The lamp of a microscope is dimmed by a thumbwheel at the side of its base. This part holds the wheel's potentiometer above the base's floor plate.

Datum: the wheel's axis (x = y = 0) and the top face of the floor plate (z = 0).

- Wheel: 40 mm across, 9.5 mm thick; its underside must run at z = 2.
- The potentiometer sits above it, shaft down. Its mounting face is 7.5 mm above the wheel's top. It has an M7 bush, 7 mm long, with a 2.5 mm nut, and a locating tab 2 mm wide, 7.7 mm from the axis toward +x.
- Two M3 screws through the floor plate at (-36, 3) and (-36, 12).
- A thumb may press on the wheel's rim with 10 N in any direction.
- The wheel's -y side stays open for the thumb.
- Dry interior; 2,000 a year.

The potentiometer's seat has to be at 2 + 9.5 + 7.5 = 19 mm, above a wheel that must stay free. A strip bent into a Z does this: a foot on the plate, a riser behind the wheel, and a shelf over it. I laser cut it from 2 mm DC01 steel, fold it twice and zinc plate it.

The riser's face is 25 mm from the axis, so the wheel passes it with 5 mm to spare. The strip is 27 mm wide, reaching further toward +y, where the foot takes both screws.

Worst is a thumb pushing up on the far rim, 56 mm from the screws, where their 3.4 mm holes weaken the foot: 10 x 56 / ((27 - 2 x 3.4) x 2² / 6) = 42 MPa, which soft sheet stands.

The shelf has a 7.3 mm hole for the bush and a 3 mm hole for the tab, which stops the potentiometer from turning with the wheel. The inner bend radius is 2 mm.

The model, in OpenSCAD:

```openscad
// Dimmer bracket. Here z counts from the table that the microscope stands on, 5 mm below the floor plate's top face.

$fn = 96;

RIM_Z = 3;
PLATE_T = 2;
FLOOR_Z = RIM_Z + PLATE_T;
POT_Z = 24;
CLEARANCE = 3.4;  // M3
eps = 1;

POT_SCREWS = [for (y = [3, 12]) [-36, y]];

t = PLATE_T;
foot = -42;
riser = -27;
end = 12;
y_min = -10;
y_max = 17;

// Points on a quarter turn or other arc, from angle a to angle b
function arc(centre, r, a, b, steps = $fn / 4) =
    [for (i = [0 : steps]) centre + r * [cos(a + (b - a) * i / steps), sin(a + (b - a) * i / steps)]];

// Centres of the two bends, each with inner radius t and outer radius 2 * t
low_bend = [riser - t, FLOOR_Z + 2 * t];
high_bend = [riser + 2 * t, POT_Z - 2 * t];

section = concat(
    [[foot, FLOOR_Z]],
    arc(low_bend, 2 * t, -90, 0),
    arc(high_bend, t, 180, 90),
    [[end, POT_Z - t], [end, POT_Z]],
    arc(high_bend, 2 * t, 90, 180),
    arc(low_bend, t, 0, -90),
    [[foot, FLOOR_Z + t]]
);

// A hole through a plate whose underside is at z
module hole(x, y, z, d) {
    translate([x, y, z - eps])
        cylinder(d = d, h = t + 2 * eps);
}

difference() {
    translate([0, y_max, 0])
        rotate([90, 0, 0])
            linear_extrude(y_max - y_min)
                polygon(section);

    for (p = POT_SCREWS)
        hole(p[0], p[1], FLOOR_Z, CLEARANCE);
    hole(0, 0, POT_Z - t, 7.3);
    hole(7.8, 0, POT_Z - t, 3);
}
```
